This is the lower body of a turret punch tool. It holds the punch, slides in an oiled guide sleeve and passes on the ram's blow. Heights are in mm above the punch's seating face.

- Sleeve: 88.9 bore. Oil arriving from above must reach it.
- Punch: 25.4 shank, 20 long; 6.35 pin, 12 high, 32 from the axis.
- Draw bolt: M12 × 60, head 18 × 12, washer 20 × 2; head underside at 62; 68 N m; enters from above.
- Guide key, opposite the pin: 6.36 wide, from 4.8 to 14.3, reaching 19 in from the rim; M3 × 14 screws 5 and 14 in.
- Driver: 2 inch-10 internal thread, rim at 56.5, rising 9.5 in use with unchanged engagement.
- Lock plug: 1-1/8 inch-10 male thread from 84 to 101, rising with the driver; pulls up 40 kN; head underside at 109.
- Blow: 300 kN through the driver's thread.
- 500 a year.

The blow and the sliding fit call for hard, ground steel: 42CrMo4, turned from bar, hardened to 45 HRC and ground.

The body is 88.87 mm across, for 0.03 mm play. The neck ends at 106 mm, 3 mm under the plug's head. Its full thread starts at 66 mm, where the driver's rim stands after rising 9.5 mm, so engagement never shrinks. The relief below is 47 mm across, with a 1.2 mm root radius. Over the 25.8 mm well it carries 300 kN / 1,212 mm² = 248 MPa.

The bolt's seat lies at 60 mm, under the 2 mm washer. A notch lets oil pass the washer, and a 5 mm cross hole leads it to the upper of two outside grooves.

One 6.37 mm slot runs right across the face, so pin and key share the same flanks. The socket is 25.42 mm, 22 mm deep, with a run-out for the grinding wheel.

The part in CadQuery (millimetres):

```python
"""Punch holder."""

import math
import cadquery as cq

INCH = 25.4
EDGE = 0.5  # broken edges
DRILL_POINT = 118
RAMP = 30  # entry angle of undercuts
HOLDER_D, HOLDER_H = 3.5 * INCH - 0.03, 55.5  # slides in the 3-1/2 inch guide sleeve of a thick turret D station
OIL_GROOVE_W = 1
OIL_GROOVE_Z = (12.7, HOLDER_H - 12.7)
OIL_HOLE_D, OIL_HOLE_ANGLE = 5, 135  # leads oil from the bolt's hole to the upper groove
OIL_NOTCH_D, OIL_NOTCH_DEPTH, OIL_NOTCH_CIRCLE = 6, 3, 18  # lets it pass under the bolt's washer
LOCATING = 0.02  # play of the ground faces that place the punch
STEP_W, STEP_H = 12.7, 4.8  # wide tier of the face slot
SLOT_W, SLOT_H = INCH / 4 + LOCATING, 14.3  # narrow tier: takes the 1/4 inch pin near the punch's rim, and the guide key
SOCKET_D, SOCKET_H = INCH + LOCATING, 22  # for the punch's plain 1 inch shank
SOCKET_RELIEF_D, SOCKET_RELIEF_W = 26.4, 2.5  # run-out for the wheel
NECK_D = 50.8
NECK_L = 50.5
GAP = 1  # between holder and driver, as set for a new punch
SHARPENING = 9.5  # is used up when the neck's first full thread comes out under the driver
NECK_RELIEF_D, NECK_RELIEF_W, NECK_ROOT, NECK_CHAMFER = 47, GAP + SHARPENING, 1.2, 2
NECK_TOP = HOLDER_H + NECK_L
WELL_D = 25.8  # takes the bolt's head, and is the core of the lock plug's thread
WELL_RELIEF_D, WELL_RELIEF_W, WELL_THREAD_Z = 29.2, 5, 81
BOLT_HOLE_D, BOLT_SEAT_Z = 13.5, 60
KEY_HOLES = (5, 14)  # from the holder's rim
KEY_SCREW_D = 3
KEY_CORE_D = 2.5
KEY_TAP_DEPTH = 7.4
KEY_DRILL_DEPTH = 8.3
KEY_SCREW_Y = [HOLDER_D / 2 - s for s in KEY_HOLES]
PLUG_D = (1 + 1 / 8) * INCH


def turned(*corners):
    """Revolves a section, given as (diameter, z) corners, about z."""
    section = cq.Workplane("XZ").polyline([(d / 2, z) for d, z in corners]).close()
    return section.revolve(360, (0, 0, 0), (0, 1, 0))


def undercut(d, root_d, z, width, root):
    """A ramped relief in the diameter d, above its shoulder at z."""
    ramp = (d - root_d) / 2 / math.tan(math.radians(RAMP))
    relief = turned((d, z), (root_d, z), (root_d, z + width - ramp), (d, z + width))
    return relief.faces("<Z").edges(cq.selectors.RadiusNthSelector(0)).fillet(root)


def drilled(d, depth):
    """A drilled hole with its point, from z = 0."""
    point = d / 2 / math.tan(math.radians(DRILL_POINT / 2))
    return turned((0, 0), (d, 0), (d, depth), (0, depth + point))


def polar(circle, angle):
    return circle / 2 * math.cos(math.radians(angle)), circle / 2 * math.sin(math.radians(angle))


OIL_NOTCH_AT = polar(OIL_NOTCH_CIRCLE, OIL_HOLE_ANGLE)

neck = cq.Workplane().circle(NECK_D / 2).extrude(NECK_TOP).edges(">Z").chamfer(NECK_CHAMFER)
holder = (
    cq.Workplane()
    .circle(HOLDER_D / 2)
    .extrude(HOLDER_H)
    .faces("|Z")
    .edges()
    .chamfer(EDGE)
    .union(neck)
    .cut(undercut(NECK_D, NECK_RELIEF_D, HOLDER_H, NECK_RELIEF_W, NECK_ROOT))
)

oil_grooves = (
    cq.Workplane("XZ")
    .pushPoints([(HOLDER_D / 2, z) for z in OIL_GROOVE_Z])
    .circle(OIL_GROOVE_W / 2)
    .revolve(360, (0, 0, 0), (0, 1, 0))
)
holder = holder.cut(oil_grooves)

well_relief = (
    cq.Workplane(origin=(0, 0, WELL_THREAD_Z - WELL_RELIEF_W)).circle(WELL_RELIEF_D / 2).extrude(WELL_RELIEF_W)
)
holder = (
    holder.faces(">Z")
    .workplane()
    .cboreHole(BOLT_HOLE_D, WELL_D, NECK_TOP - BOLT_SEAT_Z)
    .faces(">Z")
    .workplane()
    .cskHole(PLUG_D, PLUG_D + EDGE, 90, NECK_TOP - WELL_THREAD_Z)
    .cut(well_relief)
)

oil_notch = cq.Workplane(origin=(*OIL_NOTCH_AT, BOLT_SEAT_Z)).circle(OIL_NOTCH_D / 2).extrude(-OIL_NOTCH_DEPTH)
oil_hole = (
    cq.Workplane(cq.Plane(origin=(0, 0, OIL_GROOVE_Z[1]), xDir=(0, 0, 1), normal=(*OIL_NOTCH_AT, 0)))
    .circle(OIL_HOLE_D / 2)
    .extrude(HOLDER_D)
)
holder = holder.cut(oil_notch).cut(oil_hole)

socket_relief = (
    cq.Workplane(origin=(0, 0, SOCKET_H - SOCKET_RELIEF_W)).circle(SOCKET_RELIEF_D / 2).extrude(SOCKET_RELIEF_W)
)
holder = (
    holder.faces("<Z")
    .workplane()
    .cskHole(SOCKET_D, SOCKET_D + 2 * EDGE, 90, SOCKET_H)
    .cut(socket_relief)
)

slot = (  # one slot keeps the punch's pin and the guide key in line
    cq.Workplane("XZ")
    .polyline([(0, 0), (STEP_W / 2 + EDGE, 0), (STEP_W / 2, EDGE), (STEP_W / 2, STEP_H), (SLOT_W / 2, STEP_H),
               (SLOT_W / 2, SLOT_H), (0, SLOT_H)])
    .mirrorY()
    .extrude(HOLDER_D, both=True)
)
holder = holder.cut(slot)

key_hole = drilled(KEY_CORE_D, KEY_DRILL_DEPTH).union(
    cq.Workplane().circle(KEY_SCREW_D / 2).extrude(KEY_TAP_DEPTH)
)
for y in KEY_SCREW_Y:
    holder = holder.cut(key_hole.translate((0, y, SLOT_H)))

result = holder
```
